The hand tiller of a pallet truck turns on this foot. Datum: the swivel axis and the foot's underside.
- Below: a fixed turret face, 1 mm under the foot, with a curved slot of 31 mean radius, 9.5 wide and 6 deep. A hardened 8 mm pin in the foot runs in it and stops the swivel at 90° either way; straight ahead, it stands 28° off the x axis.
- On the axis: a hollow spindle with a 25 mm seat, carrying the tiller's cables.
- Above: two hinge lugs, 8 thick, at x 26 to 50, inner faces at y = ±21.5.
- The plastic nose underneath has a slot, open toward the rear; the foot should hide its round front end, 110 mm across.
- Load: 300 N by hand, 570 above the underside, or, with the tiller lowered, 370 out from the axis against a stop.
- 200 a year.

A pull of 300 N at 570 mm puts 171 N m into the spindle's seat. A thick disc resists it: at 23 mm high, the edge pressure in a 25 mm bore is about 80 MPa, easy for S355. The foot is turned from bar, since everything but the pin hole is centred on the axis.

The diameter of 122 covers the slot's 110 mm round end. It also brings the lugs' outer corners, 58 from the axis, onto the disc. The upper rim is bevelled by 6 mm, so those corners stand over the bevel and the weld has to fill it.

Against a stop the pin sees 111 N m / 31 mm = 3.6 kN, or about 70 MPa in shear, easy for a hardened pin. Its hole goes right through at 7.98, a press fit over the full 23 mm. Welding the lugs would pull both bores out of true, so they are reamed afterwards.

The model, in build123d:

```python
"""Tiller foot."""

import math
from build123d import *

DOWEL_SEAT = 7.98
STOP_R = 31
STOP_BEARING = 28
FOOT_D = 122
FOOT_H = 23
SPINDLE_D = 25


def sin(a):
    return math.sin(math.radians(a))


def cos(a):
    return math.cos(math.radians(a))


def polar(r, a):
    return Vector(r * cos(a), r * sin(a))


Z = Vector(0, 0, 1)


def disc(d, z0, z1, *places, mode=Mode.ADD):
    """Upright cylinders from z0 to z1."""
    with Locations(*[Vector(p) + Z * (z0 + z1) / 2 for p in places or [(0, 0)]]):
        Cylinder(d / 2, abs(z1 - z0), mode=mode)


def bore(d, z0, z1, *places):
    disc(d, z0, z1, *places, mode=Mode.SUBTRACT)


def turn(*profile, axis=Axis.Z, mode=Mode.ADD):
    """Revolves a closed profile of (radius, height) about z, or about y."""
    face = Face(Wire.make_polygon([(r, 0, h) if axis == Axis.Z else (r, h, 0) for r, h in profile]))
    revolve(face, axis, mode=mode)


r = FOOT_D / 2
with BuildPart() as foot:
    turn((SPINDLE_D / 2, 0), (r - 1, 0), (r, 1), (r, FOOT_H - 6), (r - 6, FOOT_H), (SPINDLE_D / 2, FOOT_H))
    bore(DOWEL_SEAT, 0, FOOT_H, polar(STOP_R, STOP_BEARING))

result = foot.part
```
